The bending part of a robot's wrist turns ±110° in a fork slot 84 mm wide and houses the last axis's motor. Measure from the bending axis and the slot's middle plane. On one side, 38 mm out, a reducer's output face 62 mm across has eight M4 threads and a 3 mm dowel on a 46 mm circle; its shaft stands 1 mm proud, and its fixed case, 74 mm across, reaches in to 41 mm. On the other side, 37 mm out, a hollow support stub of 68 mm seats with six M3 screws on a 60 mm circle, and leads come in through it. A chamfer on the stub's end holds the O-ring of that joint.

In front, 84 mm from the axis, a 100 mm cap seats with a 68 mm spigot 16 mm long and four M4 screws at 29 mm sideways and 34.5 up and down, and a 4 mm dowel 42 mm above the middle. Its motor, 40 mm square with plugs that stand 8 mm out toward the stub, reaches back to 42 mm behind the axis. Peak torque is 74 N m, coolant must stay out, and a 5 mm gauge plate must find zero on the stub's side, where the fork's own notch begins 53.5 mm in front of the axis. 600 a year.

The body is a box round a motor with three precise seats, and it has to be light at the end of the arm. I cast it in A356 sand moulds round one core and mill it in three set-ups.

It is 80 mm wide, which leaves 2 mm to each side of the slot, and 1 mm to the reducer's case. It is 82 mm high behind and grows to 100 in front to meet the cap. The room inside ends 44 mm behind the axis, 2 mm past the motor, with a 6 mm wall behind it.

The reducer's screws can only be reached from inside. A 54 mm opening on the stub's side lets a key through to them before the stub closes it. They pass a 9 mm web, and their heads stay 5 mm clear of the motor. At 5 kN each and a friction of 0.12 they hold 8 × 600 × 0.023 = 110 N m, against 74.

An O-ring groove seals the reducer's face, and a chamfer on the front bore seats the cap's ring. A notch 5 mm deep takes the gauge.

The model, in CadQuery:

```python
"""Wrist body."""

import math
import cadquery as cq

DRAFT = 1.2  # degrees
SLOPE = math.tan(math.radians(DRAFT))
STOCK = 3  # on each cast face that is machined
FACE_GROOVE = (2.381, 1.6)  # width and depth for an O-ring with a cord of 2
CORNER_SEAT = 1.4  # the chamfer that seats an O-ring at the root of a pilot, in cords
PITCH = {3: 0.5, 4: 0.7, 5: 0.8, 6: 1.0, 8: 1.25, 10: 1.5, 12: 1.75}  # ISO metric coarse
CLEARANCE = {3: 3.4, 4: 4.5, 5: 5.5, 6: 6.6, 8: 9, 10: 11}
NOTCH = 5  # an axis is at zero when a stepped gauge plate of this thickness enters the notches of both its links
J5_UNIT = {"out_z": 19, "shaft": 26, "out": 62, "out_pcd": 46, "out_screws": 8}
J5_SEAT_Y = 57
J5_NOTCH_X = 53.5
STUB_D = 68
STUB_SEAT_Y = -37
STUB_PCD = 60
WRIST_HALF, WRIST_FRONT = 40, 84
WRIST_OUTLINE = [(-50, 41, 22), (22, 41, 60), (52, 50, 30), (88, 50, 0)]
CAP_SPIGOT = 68
CAP_SCREWS = (29, 34.5)
WRIST_ROOM = [(-44, 34, 16), (WRIST_FRONT - 16, 34, 6)]
WRIST_DOWEL = (3, 6, (J5_UNIT["out_pcd"] / 2, 0))  # d, length, spot
CAP_DOWEL = (4, 10, (0, -42))
CORNER_RINGS = {"Cap": (CAP_SPIGOT, 1.5)}  # bore, cord
FACE_RINGS = {"J5 face": 54}  # bore


def blends(points):
    """Each corner (x, y, radius) of a closed outline as the start, middle and end of its arc."""
    out = []
    for before, point, after in zip(points[-1:] + points[:-1], points, points[1:] + points[:1]):
        p, r = cq.Vector(*point[:2]), point[2]
        u, v = (cq.Vector(*before[:2]) - p).normalized(), (cq.Vector(*after[:2]) - p).normalized()
        half = u.getAngle(v) / 2
        reach = r / math.tan(half)
        out.append((p + u * reach, p + (u + v).normalized() * (r / math.sin(half) - r), p + v * reach))
    return out


def rim(points, depth):
    """The closed outline as a wire, at this depth from the parting."""
    sketch = cq.Workplane("XZ").workplane(offset=depth)
    for k, (start, middle, end) in enumerate(blends(points)):
        sketch = sketch.lineTo(start.x, start.y) if k else sketch.moveTo(start.x, start.y)
        if (end - start).Length > 1e-6:
            sketch = sketch.threePointArc((middle.x, middle.y), (end.x, end.y))
    return sketch.close().val()


def both_sides(half):
    """An outline from its half above the x axis."""
    return [*half, *((x, -y, r) for x, y, r in half[::-1])]


def inset(points, by):
    """The same outline, so much further in."""
    turn = math.copysign(1, sum(a[0] * b[1] - b[0] * a[1] for a, b in zip(points, points[1:] + points[:1])))
    out = []
    for before, point, after in zip(points[-1:] + points[:-1], points, points[1:] + points[:1]):
        p, r = cq.Vector(*point[:2]), point[2]
        u, v = (p - cq.Vector(*before[:2])).normalized(), (cq.Vector(*after[:2]) - p).normalized()
        moved = p + cq.Vector(-u.y - v.y, u.x + v.x) * (turn * by / (1 + u.dot(v)))
        out.append((moved.x, moved.y, r and r - by * math.copysign(1, turn * u.cross(v).z)))
    return out


def blind_hole(d, depth, pilot, pilot_depth):
    """A threaded or reamed hole with its drilled end, down from the origin."""
    point = pilot_depth + pilot / 2 * math.tan(math.radians(20))
    return (
        cq.Workplane("XZ")
        .polyline([(0, 0), (d / 2, 0), (d / 2, -depth), (pilot / 2, -depth), (pilot / 2, -pilot_depth), (0, -point)])
        .close()
        .revolve(360, (0, 0, 0), (0, 1, 0))
    )


def dowel_hole(d, length):
    return blind_hole(d, length / 2, round(d - 0.2, 1), length / 2 + 1)


J5_OUT_Y, WRIST_WEB, WRIST_WAY = J5_SEAT_Y - J5_UNIT["out_z"], 9, 54

# A shape as it leaves the sand: the outline lies in the parting, and tapers to both sides of it
outline = both_sides(WRIST_OUTLINE)
cast_half = WRIST_HALF + STOCK
body = cq.Workplane(obj=cq.Solid.makeLoft([rim(outline, 0), rim(inset(outline, cast_half * SLOPE), cast_half)], True))
body = body.faces("<Y").edges().fillet(10).mirror("XZ", union=True)

(room_x0, room_z, room_r0), (room_x1, _, room_r1) = WRIST_ROOM
room = (
    cq.Workplane("XY", origin=(room_x0, -30, -room_z))
    .box(room_x1 - room_x0, 56.5, 2 * room_z, centered=False)
    .edges("|Y and <X").fillet(room_r0)
    .edges("|Y and >X").fillet(room_r1)
    .faces("|Y").edges().fillet(5)
)
front = cq.Workplane("YZ", origin=(WRIST_FRONT - 24, 0, 0)).circle(CAP_SPIGOT / 2 - STOCK).extrude(45)
body = body.cut(room).cut(front)

# machined sides and face of the wrist cap
body = body.intersect(
    cq.Workplane("XY", origin=(-60, -WRIST_HALF, -60)).box(WRIST_FRONT + 60, 2 * WRIST_HALF, 120, centered=False)
)

# reducer side: J5 output pilot, room for the reducer's shaft, datum for the bearing side
pilot_r, shaft_r, datum_r = J5_UNIT["out"] / 2, J5_UNIT["shaft"] / 2 + 2, 8
body = body.cut(
    cq.Workplane("XY")
    .polyline([
        (0, J5_OUT_Y - 13), (datum_r, J5_OUT_Y - 13), (datum_r, J5_OUT_Y - 2.3), (datum_r + 0.3, J5_OUT_Y - 2),
        (shaft_r, J5_OUT_Y - 2), (shaft_r, J5_OUT_Y),
        (pilot_r, J5_OUT_Y), (pilot_r, WRIST_HALF - 0.3), (pilot_r + 0.3, WRIST_HALF), (0, WRIST_HALF),
    ])
    .close()
    .revolve(360, (0, 0, 0), (0, 1, 0))
)

# groove of the J5 face O-ring
groove_d = FACE_RINGS["J5 face"] + 2
body = body.cut(
    cq.Workplane("XZ", origin=(0, J5_OUT_Y, 0))
    .circle((groove_d + FACE_GROOVE[0]) / 2)
    .circle((groove_d - FACE_GROOVE[0]) / 2)
    .extrude(FACE_GROOVE[1])
)

# dowel hole
dowel_d, dowel_length, (dowel_x, dowel_z) = WRIST_DOWEL
body = body.cut(
    dowel_hole(dowel_d, dowel_length).rotate((0, 0, 0), (1, 0, 0), -90).translate((dowel_x, J5_OUT_Y, dowel_z))
)

# J5 output screws
body = body.cut(
    cq.Workplane("XZ", origin=(0, J5_OUT_Y, 0))
    .polarArray(J5_UNIT["out_pcd"] / 2, 180 / J5_UNIT["out_screws"], 360, J5_UNIT["out_screws"])
    .circle(CLEARANCE[4] / 2)
    .extrude(WRIST_WEB + STOCK)
)

# bearing side: way to the screws, pilot of the stub
body = body.cut(
    cq.Workplane("XY")
    .polyline([
        (0, -29), (WRIST_WAY / 2, -29), (WRIST_WAY / 2, STUB_SEAT_Y),
        (STUB_D / 2, STUB_SEAT_Y), (STUB_D / 2, 0.3 - WRIST_HALF), (STUB_D / 2 + 0.3, -WRIST_HALF), (0, -WRIST_HALF),
    ])
    .close()
    .revolve(360, (0, 0, 0), (0, 1, 0))
)

# stub screws
body = body.cut(
    cq.Workplane("XZ", origin=(0, STUB_SEAT_Y, 0)).polarArray(STUB_PCD / 2, 30, 360, 6).circle(3 / 2).extrude(-8)
)

# zero notch
body = body.cut(
    cq.Workplane("XZ", origin=(J5_NOTCH_X - NOTCH / 2 + 13 / 2, 5 - WRIST_HALF, 0)).slot2D(13, NOTCH).extrude(5)
)

# seat of the J5 output screws
body = body.cut(cq.Workplane("XZ", origin=(0, J5_OUT_Y - WRIST_WEB, 0)).circle(WRIST_WAY / 2).extrude(STOCK))

# front: pilot for the wrist cap
cap_r, cap_lead = CAP_SPIGOT / 2, CORNER_SEAT * CORNER_RINGS["Cap"][1]
body = body.cut(
    cq.Workplane("XY")
    .polyline([
        (WRIST_FRONT - 19, 0), (WRIST_FRONT - 19, cap_r), (WRIST_FRONT - cap_lead, cap_r),
        (WRIST_FRONT, cap_r + cap_lead), (WRIST_FRONT, 0),
    ])
    .close()
    .revolve(360, (0, 0, 0), (1, 0, 0))
)

# dowel hole
dowel_d, dowel_length, (dowel_x, dowel_y) = CAP_DOWEL
body = body.cut(
    dowel_hole(dowel_d, dowel_length).rotate((0, 0, 0), (0, 1, 0), 90).translate((WRIST_FRONT, -dowel_x, -dowel_y))
)

# cap screws
cap_screw = blind_hole(4, 10, round(4 - PITCH[4] + 0.001, 1), 10 + 2.5 * PITCH[4]).rotate((0, 0, 0), (0, 1, 0), 90)
for y in (-CAP_SCREWS[0], CAP_SCREWS[0]):
    for z in (-CAP_SCREWS[1], CAP_SCREWS[1]):
        body = body.cut(cap_screw.translate((WRIST_FRONT, y, z)))

result = body
```
